Three of these gears link sun and ring in a robot joint's reduction stage, so 30,000 are needed a year. The axis stands 12 mm from the sun's; neighbouring planets are 20.8 mm apart.

The sun has 12 teeth of module 0.4, 20°, with a profile shift of +0.3. The ring has 108 teeth, shifted -0.3. Both are 6.4 mm wide. The sun slides into mesh from the rear once everything else is in place.

Each planet turns on a drawn-cup needle bearing, 8 mm outside and 8 mm long, between 9 mm thrust washers that stand 8.1 mm apart.

At peak, each mesh carries 97 N and the bearing 194 N. The gear turns on its pin at up to about 475 rpm on 24 V, greased, and loads reverse. Low mass is wanted.

The centre distance settles the teeth: 2 × 12 / 0.4 - 12 = 48. A shift of -0.3 balances the sun's +0.3, so the distance stays standard.

Small teeth under reversing load need a hard surface over a tough core. I take 16MnCr5, turned, drilled, hobbed and case-hardened. The bearing's seat and the hub faces are ground afterwards, because hardening moves them.

The teeth are 6 mm wide, inside the 6.4 mm of sun and ring, so small end errors do not shorten the contact. A hub of 9.4 mm extends 1 mm each side to the full 8 mm, so the washers rub on the hub and not on the teeth. The bore is 7.99 mm, a press fit for the cup.

Ten 2.7 mm holes save about 2.7 g a gear and leave at least 1 mm under the tooth roots. The rear ends of the teeth are chamfered to let the sun in.

The model, in CadQuery:

```python
"""Planet."""

from math import acos, cos, degrees, pi, radians, sin, tan
import cadquery as cq

EDGE = 0.3  # outer edges and lead-ins
BREAK = 0.2
MODULE, PRESSURE_ANGLE, SHIFT = 0.4, 20, 0.3
BACKLASH = 0.015
PLANET_TEETH = 48
PLANET_OD = MODULE * (PLANET_TEETH + 2 - 2 * SHIFT)
PLANET_W, PLANET_HUB_D = 6, 9.4
PLANET_HOLES, PLANET_HOLE_D, PLANET_HOLE_PCD = 10, 2.7, 13.1
CAGE_OD = 8
CAGE_L = 8
CAGE_PRESS = 0.01


def polar(radius, angle):
    return radius * cos(radians(angle)), radius * sin(radians(angle))


def spaced(count, first=0):
    return [first + k * 360 / count for k in range(count)]


def gear_outline(plane, teeth, shift=0, backlash=BACKLASH, addendum=1, dedendum=1.25):
    """Involute teeth, the first along +x."""
    alpha, pitch_r = radians(PRESSURE_ANGLE), MODULE * teeth / 2
    base_r, tip_r, root_r = pitch_r * cos(alpha), pitch_r + MODULE * (addendum + shift), pitch_r - MODULE * (dedendum - shift)
    thickness = MODULE * (pi / 2 + 2 * shift * tan(alpha)) - backlash

    def half(radius):
        roll = acos(min(base_r / radius, 1))
        return degrees(thickness / 2 / pitch_r + tan(alpha) - alpha - tan(roll) + roll)

    foot_r, step = max(base_r, root_r), 360 / teeth
    radii = [foot_r + (tip_r - foot_r) * (k / 4) ** 1.5 for k in range(5)]
    foot = half(foot_r)
    outline = plane.moveTo(*polar(root_r, -foot))
    for at in spaced(teeth):
        if foot_r > root_r:
            outline = outline.lineTo(*polar(foot_r, at - foot))
        outline = outline.spline([polar(r, at - half(r)) for r in radii[1:]], includeCurrent=True)
        outline = outline.threePointArc(polar(tip_r, at), polar(tip_r, at + half(tip_r)))
        outline = outline.spline([polar(r, at + half(r)) for r in radii[-2::-1]], includeCurrent=True)
        if foot_r > root_r:
            outline = outline.lineTo(*polar(root_r, at + foot))
        outline = outline.threePointArc(polar(root_r, at + step / 2), polar(root_r, at + step - foot))
    return outline.close()


def chamfer_teeth(diameter, level, way):
    """Ring that breaks the end of the teeth that slides into mesh; way is the side that it faces."""
    inner, outer = diameter / 2 - EDGE, diameter / 2 + EDGE
    return (
        cq.Workplane("XZ")
        .polyline([(inner, level), (outer, level), (outer, level - way * 2 * EDGE)])
        .close()
        .revolve(360, (0, 0), (0, 1))
    )


PLANET_HUB = (CAGE_L - PLANET_W) / 2

result = (
    gear_outline(cq.Workplane("XY", origin=(0, 0, PLANET_HUB)), PLANET_TEETH, -SHIFT)
    .extrude(PLANET_W)
    .cut(chamfer_teeth(PLANET_OD, PLANET_HUB, -1))
    .union(cq.Workplane("XY").circle(PLANET_HUB_D / 2).extrude(CAGE_L))
    .faces("<Z")
    .workplane()
    .cskHole(CAGE_OD - CAGE_PRESS, CAGE_OD + 2 * BREAK, 90)
    .faces(">Z")
    .workplane()
    .cskHole(CAGE_OD - CAGE_PRESS, CAGE_OD + 2 * BREAK, 90)
    .polarArray(PLANET_HOLE_PCD / 2, 0, 360, PLANET_HOLES)
    .hole(PLANET_HOLE_D)
)
```
